- Takes the drive off a tiny motor at 20,000 rpm, in both directions, with 0.74 mN m at stall.
- Datum: the motor's front face. The shaft is Ø0.8 and ends at 3.0 mm; from 1.0 mm on it has a flat that leaves 0.65 mm.
- Mate: a 29-tooth nylon wheel, module 0.15, on a parallel axis 2.945 mm away, with teeth from 2.15 to 2.9 mm.
- The motor goes into its case with this part already on it, nose first through a Ø2.58 hole.
- The case's deck ends at 1.05 mm.
- 500,000 a year, lightly greased.

At 2.945 mm centres, a 29-tooth wheel leaves ten teeth for the pinion. The tooth load is only 0.74 / 0.75 = 1 N, so moulded acetal is strong enough, and it runs well on nylon.

The real problem is the grip on so small a shaft. The root circle is Ø1.26, which leaves 0.24 mm of plastic round the bore, so the press fit can be no more than 0.02 mm. A matching flat in the bore carries the torque instead.

A plain collar under the teeth adds 0.8 mm to the 1.0 mm of tooth length, so the part sits on 1.8 mm of shaft, less the lead-in. At Ø2.3 the collar still passes the Ø2.58 hole. It ends 0.15 mm below the mating wheel, and its rim takes the mould's gate, away from the teeth.

The bore goes right through, with a cone at its mouth to find the shaft.

The part in OpenSCAD (millimetres):

```openscad
/* Motor pinion. Bored through, and pressed over its whole length on the flatted shaft; the collar lies under the mating wheel. Origin: on the axis, in the collar's lower face, 1.2 mm beyond the motor's front face; +z points away from the motor. */

$fn = 96;

END_PLAY = 0.05;
PRESS = 0.02;
LEAD_IN = 0.1;
CASE_LEAD_IN = 0.3;
STAGES = [[0.15, 10, 29], [0.15, 10, 45], [0.3, 9, 20], [0.3, 9, 20], [0.3, 9, 20]];  // module, pinion teeth, wheel teeth; this pinion belongs to the first pair
PINION_TEETH = [[1.4, 1.85], [1.4, 1.85], [1.3, 1.8], [1.15, 1.55], [1.3, 1.85]];  // addendum and thickness in modules, pair by pair
WHEEL_ADDENDUM = 0.7;  // in modules
ROOT_CLEARANCE = 0.25;  // in modules
PRESSURE_ANGLE = 20;
CENTRE_ALLOWANCE = 0.02;
PINION_COLLAR_D = 2.3;
PINION_COLLAR = 0.8;
PINION_FACE = 1.0;
MOTOR_SHAFT_D = 0.8;
MOTOR_FLAT = 0.65;
STEPS = 10;  // segments in each curve of a tooth
eps = 0.01;


function polar(radius, angle) = radius * [cos(angle), sin(angle)];

function base_radius(teeth) = teeth / 2 * cos(PRESSURE_ANGLE);

// The angle in degrees by which a flank has leaned in at this radius, in modules, since the pitch circle.
function involute(teeth, radius) =
    let (roll = acos(min(base_radius(teeth) / radius, 1)))
    (tan(roll) - tan(PRESSURE_ANGLE)) * 180 / PI - roll + PRESSURE_ANGLE;

// Arc from a through b to c, without its last point.
function arc(a, b, c) =
    let (
        u = b - a,
        v = c - a,
        centre = a + [v.y * (u * u) - u.y * (v * v), u.x * (v * v) - v.x * (u * u)] / (2 * cross(u, v)),
        p = a - centre,
        q = c - centre,
        sweep = atan2(cross(p, q), p * q)
    )
    [for (i = [0 : STEPS - 1])
        let (t = sweep * i / STEPS)
        centre + [p.x * cos(t) - p.y * sin(t), p.x * sin(t) + p.y * cos(t)]];

// Quadratic curve from a to c with control point b, without its last point.
function bezier(a, b, c) =
    [for (i = [0 : STEPS - 1])
        let (t = i / STEPS)
        (1 - t) * (1 - t) * a + 2 * t * (1 - t) * b + t * t * c];


// Involute spur outline, with a tooth centred on +x. Below the mate's last contact the flanks flare out into the root.
module gear_teeth(stage, teeth, addendum, thickness, mate_addendum) {
    gear_module = STAGES[stage][0];
    pinion = STAGES[stage][1];
    wheel = STAGES[stage][2];
    mate = pinion + wheel - teeth;
    tip_r = teeth / 2 + addendum;
    root_r = teeth / 2 + CENTRE_ALLOWANCE / gear_module - mate_addendum - ROOT_CLEARANCE;
    mate_reach = sqrt(pow(mate / 2 + mate_addendum, 2) - pow(base_radius(mate), 2));
    form_r = norm([base_radius(teeth), max((pinion + wheel) / 2 * sin(PRESSURE_ANGLE) - mate_reach, 0)]);
    mid_r = (form_r + tip_r) / 2;

    function flank(radius, tooth, side) =
        polar(gear_module * radius,
              360 * tooth / teeth + side * (thickness / teeth * 180 / PI - involute(teeth, radius)));

    polygon([
        for (k = [0 : teeth - 1])
            let (foot_a = flank(form_r, k, -1), foot_b = flank(form_r, k, 1))
            each concat(
                bezier(flank(root_r, k - 1 / 2, 0), foot_a * (root_r / form_r), foot_a),
                arc(foot_a, flank(mid_r, k, -1), flank(tip_r, k, -1)),
                arc(flank(tip_r, k, -1), flank(tip_r, k, 0), flank(tip_r, k, 1)),
                arc(flank(tip_r, k, 1), flank(mid_r, k, 1), foot_b),
                bezier(foot_b, foot_b * (root_r / form_r), flank(root_r, k + 1 / 2, 0))
            )
    ]);
}

module pinion_teeth(stage) {
    gear_teeth(stage, STAGES[stage][1], PINION_TEETH[stage][0], PINION_TEETH[stage][1], WHEEL_ADDENDUM);
}

module flatted_shaft(diameter, across_flat, tight = 0) {
    difference() {
        circle(d = diameter - tight);
        translate([across_flat - (diameter + tight) / 2, -diameter / 2])
            square(diameter);
    }
}

module case_lead_in() {
    r1 = MOTOR_SHAFT_D / 2 + LEAD_IN;
    r2 = MOTOR_FLAT - MOTOR_SHAFT_D / 2 - END_PLAY;
    translate([0, 0, -eps])
        cylinder(h = CASE_LEAD_IN + eps, r1 = r1 + eps * (r1 - r2) / CASE_LEAD_IN, r2 = r2);
}


difference() {
    union() {
        cylinder(h = PINION_COLLAR, d = PINION_COLLAR_D);
        translate([0, 0, PINION_COLLAR - eps])
            linear_extrude(PINION_FACE + eps)
                pinion_teeth(0);
    }
    translate([0, 0, -eps])
        linear_extrude(PINION_COLLAR + PINION_FACE + 2 * eps)
            flatted_shaft(MOTOR_SHAFT_D, MOTOR_FLAT, PRESS);
    case_lead_in();
}
```
